Under a 100 g school quadcopter hangs a bay for its lithium battery and its floor sensor. 3,000 are made a year. Datum: floor z = 0, middle of the craft, nose to -y; mm.

- Frame: flat underside at z = 20. Two rails hang from it to z = 16 and guide the battery's sides; they lie between 15.3 and 17.3 either side of the middle, from y = -7.5 to 11.2. Four 1.6 screws pass upward at (±11,-28.6) and (±18,14), with 3 mm heads bearing at z = 18.5.
- Battery: 30 x 52 x 9, 28 g, underside at z = 9.8, from y = -21.8 to 30.2. It slides in from the tail and must be held there, yet come out by fingertip.
- Flow sensor: board 15 x 9 centred at y = -28, underside at z = 12.8, pushed up against foam. Its lens and range sensor look down and reach z = 9.6.
- Camera ribbon: hangs to z = 14 ahead of the sensor, within x = ±7.
- A landing of 30 N on the craft puts 30 x 28 / 100 = 8.4 N of battery on this piece.
- Keep at least 5 above the ground.

Because a lithium cell lies in it, the bay is a V0 grade of PC-ABS. It is injection moulded with a 1.5 mm floor and flanks.

Four tubes rise to the frame, with 3.5 mm wells from below for the screw heads. The 1.5 mm left at their tops is clamped against the frame. The tail is open for the battery.

Behind the cell the floor runs out as a tongue, 12 wide and 2.2 thick, with a catch 1.8 high. The catch stands 0.6 behind the cell and has a ramp toward the tail, so the cell pushes it down on its way in. The tongue's thickness runs on under the floor, which spreads the bending. The finger force is to be tested. The tongue's underside, at z = 7.6, is the lowest point.

In the nose, two ledges press the sensor up against its foam beside a 12 x 6.4 window. The front wall drops to z = 13 between x = ±7 to let the ribbon hang. This gap widens upward by 1° a side, from 14.0 at the sill to 14.2 at the top. If it narrowed upward by as much, it would hook 0.12 a side on the mould half that draws upward.

The model, in CadQuery:

```python
"""Lower bay."""

from math import radians, tan
import cadquery as cq

DRAFT = 1  # degrees, on moulded walls
RIB_DRAFT = 0.6  # on rails, ribs, bosses and bores
WALL = 1.5
SIDES = (1, -1)
CLEARANCE_D = 1.9
BODY_SCREWS = [(side * x, y) for x, y in ((11, -28.6), (18, 14)) for side in SIDES]
NOTCH_X = 7
NOSE_Y = -46
BELLY = 20
BAY_Z, BAY_FLOOR_T = 8.3, 1.5
BAY_FLOOR = BAY_Z + BAY_FLOOR_T
BAY_WAIST_X, BAY_WAIST_R, BAY_FROM, BAY_TO = 18.3, 39, -7.9, 16.8
BAY_NOSE = [(6.8, -34), (13.4, -31.7), (14.9, -24.3), (13, -22)]
BAY_STEP, BAY_STEP_R = [(13, -9.6), (17.3, -8.6)], 4  # the floor narrows here, ahead of the flanks
BAY_SILL = 13  # the front wall is low behind the camera
RIB_T = 1.2
TUBE_D, TUBE_BORE, TUBE_FLOOR = 5.3, 3.5, 1.5
TONGUE_W, TONGUE_T, TONGUE_FROM, TONGUE_TAPER = 12, 2.2, 2, 3  # its thickness runs on under the floor
CATCH_H, CATCH_LAND, CATCH_LEAD, CATCH_PLAY = 1.8, 0.6, 3, 0.6
BATTERY = (30, 52, 9)
BATTERY_Y = -21.8
BATTERY_END = BATTERY_Y + BATTERY[1]
FLOW, FLOW_Y, FLOW_Z, FLOW_PLAY = (15, 9, 0.8), -28, 12.8, 0.3
FLOW_WINDOW = (12, 6.4)


def taper(points, d, z0, z1, angle=RIB_DRAFT):
    """Bosses or bores of diameter d at height z0 that narrow toward z1."""
    cone = cq.Solid.makeCone(d / 2, d / 2 - (z1 - z0) * tan(radians(angle)), z1 - z0, cq.Vector(0, 0, z0))
    return cq.Workplane("XY").pushPoints(points).eachpoint(lambda at: cone.moved(at))


def symmetric(half):
    """The corners of a whole outline from those on its +x side."""
    return half + [(-x, y) for x, y in reversed(half) if x]


def beyond(a, b):
    """The point as far past b as a is before it."""
    return (2 * b[0] - a[0], 2 * b[1] - a[1])


def bay_side(y):
    """The point of the bay's hollow flank at y."""
    return (BAY_WAIST_X + BAY_WAIST_R - (BAY_WAIST_R**2 - y**2) ** 0.5, y)


catch_y, tongue_z = BATTERY_END + CATCH_PLAY, BAY_FLOOR - TONGUE_T
tongue_end = catch_y + CATCH_LAND + CATCH_LEAD
pocket_y = FLOW[1] / 2 + FLOW_PLAY
waist_x = BAY_WAIST_X + BAY_WAIST_R

# the nose, a hollow box
bay = (
    cq.Workplane("XY", origin=(0, 0, BAY_Z))
    .polyline(symmetric(BAY_NOSE)).close()
    .extrude(BELLY - BAY_Z, taper=RIB_DRAFT)
)
hollow = (
    cq.Workplane("XY", origin=(0, 0, BAY_FLOOR))
    .polyline(symmetric(BAY_NOSE)).close()
    .offset2D(-RIB_T - 0.5, "arc")
    .offset2D(0.5, "arc")
    .extrude(BELLY - BAY_FLOOR, taper=-RIB_DRAFT)
)
notch = (
    cq.Workplane("XY", origin=(0, (NOSE_Y + FLOW_Y) / 2, BAY_SILL))
    .rect(2 * NOTCH_X, FLOW_Y - NOSE_Y)
    .extrude(BELLY - BAY_SILL, taper=-DRAFT)  # widens upward, to leave the mould
)
bay = bay.cut(hollow).cut(notch)

# the floor, under the nose and behind it
nose_floor = (
    cq.Workplane("XY", origin=(0, 0, BAY_Z))
    .polyline(symmetric(BAY_NOSE[:3] + [beyond(*BAY_NOSE[2:])])).close()
    .extrude(BAY_FLOOR_T, taper=RIB_DRAFT)
)
outline = symmetric([
    (BAY_NOSE[-1][0], BAY_NOSE[-1][1] - 2),
    *BAY_STEP,
    beyond(BAY_STEP[1], bay_side(BAY_FROM)),
    (bay_side(BAY_TO)[0] + 2, BAY_TO),
    (TONGUE_W / 2, BAY_TO),
    (TONGUE_W / 2, tongue_end),
])
floor = (
    cq.Sketch()
    .polygon(outline + outline[:1])
    .vertices(cq.selectors.BoxSelector((-BAY_STEP[0][0] - 1, BAY_STEP[0][1] - 0.5, -1),
                                       (BAY_STEP[0][0] + 1, BAY_TO + 0.5, 1)))
    .fillet(BAY_STEP_R)
)
bay = bay.union(nose_floor).union(
    cq.Workplane("XY", origin=(0, 0, BAY_Z)).placeSketch(floor).extrude(BAY_FLOOR_T, taper=RIB_DRAFT)
)

# the hollow flanks
flank = taper([(waist_x, 0)], 2 * (BAY_WAIST_R + WALL), BAY_Z, BELLY).intersect(
    cq.Workplane("XY", origin=(0, (BAY_FROM + BAY_TO) / 2, BAY_Z))
    .rect(60, BAY_TO - BAY_FROM)
    .extrude(BELLY - BAY_Z, taper=RIB_DRAFT)
)
bay = (
    bay.union(flank)
    .union(flank.mirror("YZ"))
    .cut(taper([(side * waist_x, 0) for side in SIDES], 2 * BAY_WAIST_R, BAY_Z, BELLY, -RIB_DRAFT))
)

tongue = (
    cq.Workplane("YZ")
    .polyline([(TONGUE_FROM, BAY_Z), (TONGUE_FROM + TONGUE_TAPER, tongue_z),
               (tongue_end - 0.1, tongue_z), (tongue_end, BAY_Z)])
    .close()
    .extrude(TONGUE_W / 2, both=True)
)
# ledges that press the flow module against its pads
ledges = (
    cq.Workplane("XY", origin=(0, 0, BAY_FLOOR))
    .pushPoints([(side * (FLOW_WINDOW[0] + RIB_T) / 2, FLOW_Y) for side in SIDES])
    .rect(RIB_T, 2 * pocket_y + 1)
    .extrude(FLOW_Z - BAY_FLOOR, taper=RIB_DRAFT)
)
bay = bay.union(tongue).union(ledges)

# the wells in which the body screws lie
bay = (
    bay.union(taper(BODY_SCREWS, TUBE_D, BAY_FLOOR, BELLY))
    .cut(cq.Workplane("XY").pushPoints(BODY_SCREWS).circle(CLEARANCE_D / 2).extrude(2 * BELLY))
    .cut(taper(BODY_SCREWS, TUBE_BORE, BAY_Z, BELLY - TUBE_FLOOR))
)

# the battery's catch
catch = (
    cq.Workplane("YZ")
    .polyline([(catch_y, BAY_FLOOR), (tongue_end - 0.1, BAY_FLOOR),
               (catch_y + CATCH_LAND, BAY_FLOOR + CATCH_H), (catch_y, BAY_FLOOR + CATCH_H)])
    .close()
    .extrude(TONGUE_W / 2 - 0.5, both=True)
)
window = (
    cq.Workplane("XY", origin=(0, FLOW_Y, BAY_Z))
    .box(*FLOW_WINDOW, BAY_FLOOR_T, centered=(True, True, False))
    .edges("|Z")
    .fillet(1.5)
)

result = bay.union(catch).cut(window)
```
